The side wall of a mower deck is yours. It hangs under the deck plate and keeps stones and feet from the knives.

Datum: the cutter's axis and the plate's underside.

- The plate's edge runs straight, 357 mm to the side, from the rear until level with the axis. It then follows a 357 mm radius for 28° and runs straight on to the front.
- The rear lip's bend ends 374 mm behind the axis, the front lip's 406 mm ahead.
- The front lip reaches only 24.5 mm down. A rubber curtain hangs on its front face, 170 mm to either side of the middle.
- The knives sweep a 350 mm radius at 95 m/s. The lowest turning part is 69.5 mm down.
- The frame's side plates stand 360 mm from the axis.
- At the lowest cut the underside is 99 mm above the ground.

Expect stones, wet grass and wash water. Left and right together: 400 a year.

Only 10 mm lie between the knives and the frame, so the wall must be thin and follow the plate's edge closely. I use 3 mm S235 with its outer face flush with that edge. This leaves 4 mm to the knives and 3 mm to the frame.

The strip is 74 mm high. Its edge hangs 4.5 mm below the lowest turning part and still clears the ground by 25 mm at the lowest cut.

It is a plain laser-cut strip, rolled once through 28° to a 354 mm inside radius about the cutter's axis; both ends stay straight. It runs on past the lips' bends to their inner faces and leaves 1 mm at each for the weld. Its upper corners there are rounded to 9 mm, so they clear the 8 mm bends.

A plain strip that stops short of the bends leaves an open slot at each end, for the lips' inner faces stand 8 mm beyond their bends: 9 mm wide at the rear, 11 mm at the front. Below the front lip the opening runs on to the curtain's edge and is 26 mm wide. At both ends stones can fly out sideways, straight from the knives. So from 25.5 mm down my strip also runs on under the front lip and past the curtain's edge, to 8 mm ahead of the lip.

It passes that edge at 5 mm, where gravel can still get out. I ask the curtain's designer for 3 mm more rubber at each edge, which leaves 2 mm.

Top and bottom differ, so the piece can't be turned over to serve the other side. The left one is its mirror image: the same blank, rolled the other way. Each is welded under the plate and to both lips.

The part in CadQuery (millimetres):

```python
"""Deck skirt, drawn for the right side. The cutter's axis is x = y = 0 and the front is +y; z = 0 is the strip's mid-height, 37 below the plate's underside. The left one is its mirror image."""

import math
import cadquery as cq

EDGE_BREAK = 0.3  # the brush takes this off the cut edges of sheet blanks
CUTTER_Y = -70
DECK_Z, DECK_T, DECK_BEND, DECK_R, SKIRT_T, SKIRT_BOTTOM, SKIRT_ARC = 150, 6, 8, 357, 3, 70, 28
DECK_REAR = -458
DECK_FRONT = 350
DECK_LIP = 119.5  # the front lip's lower edge
LIP_GAP, PAST_LIP = 1, 8  # to the lips, for the weld; ahead of the front lip, past the curtain's edge


def sin(degrees):
    return math.sin(math.radians(degrees))


def cos(degrees):
    return math.cos(math.radians(degrees))


def tan(degrees):
    return math.tan(math.radians(degrees))


REAR_LIP, FRONT_LIP = DECK_REAR - CUTTER_Y, DECK_FRONT - CUTTER_Y


def skirt_point(r, angle, past=0):
    """The point at that angle round the cutter, or past it along the tangent."""
    return (r * cos(angle) - past * sin(angle), r * sin(angle) + past * cos(angle))


SKIRT_H = DECK_Z - DECK_T - SKIRT_BOTTOM
LIP_Y = FRONT_LIP - DECK_T  # the front lip's inner face
LIP_X = DECK_R - (LIP_Y - DECK_R * tan(SKIRT_ARC / 2)) * tan(SKIRT_ARC)  # where the strip's outer face meets it
UNDER_LIP = DECK_LIP - LIP_GAP - (DECK_Z - DECK_T)  # from the plate's underside

INNER_R = DECK_R - SKIRT_T
REAR_END = REAR_LIP + DECK_T + LIP_GAP
# The straight front run, whose middle ends PAST_LIP ahead of the front lip
FRONT_RUN = (FRONT_LIP + PAST_LIP - (DECK_R - SKIRT_T / 2) * sin(SKIRT_ARC)) / cos(SKIRT_ARC)
NOTCH_R = 2

# From the rear lip along the right side, round the cutter and on past the front lip
skirt = (
    cq.Workplane("XY")
    .moveTo(DECK_R, REAR_END)
    .lineTo(DECK_R, 0)
    .threePointArc(skirt_point(DECK_R, SKIRT_ARC / 2), skirt_point(DECK_R, SKIRT_ARC))
    .lineTo(*skirt_point(DECK_R, SKIRT_ARC, FRONT_RUN))
    .lineTo(*skirt_point(INNER_R, SKIRT_ARC, FRONT_RUN))
    .lineTo(*skirt_point(INNER_R, SKIRT_ARC))
    .threePointArc(skirt_point(INNER_R, SKIRT_ARC / 2), (INNER_R, 0))
    .lineTo(INNER_R, REAR_END)
    .close()
    .extrude(SKIRT_H / 2, both=True)
)

# Cut away for the front lip, square to the sheet
notch = (
    cq.Workplane(cq.Plane(origin=(LIP_X, LIP_Y, SKIRT_H / 2), xDir=(-tan(SKIRT_ARC), 1, 0), normal=(1, tan(SKIRT_ARC), 0)))
    .moveTo(-LIP_GAP, 10)
    .lineTo(-LIP_GAP, UNDER_LIP + NOTCH_R)
    .tangentArcPoint((-LIP_GAP + NOTCH_R, UNDER_LIP), relative=False)
    .lineTo(40, UNDER_LIP)
    .lineTo(40, 10)
    .close()
    .extrude(2 * SKIRT_T, both=True)
)
skirt = skirt.cut(notch)

# The two upper corners clear the lips' bends
skirt = skirt.edges(">Z").sort(lambda e: e.Length())[:2].fillet(DECK_BEND + LIP_GAP)

# Break the cut edges on both skins: all but those across the sheet and the full-height bend lines
result = skirt.edges().filter(lambda e: round(e.Length(), 3) not in (SKIRT_T, SKIRT_H)).chamfer(EDGE_BREAK)
```
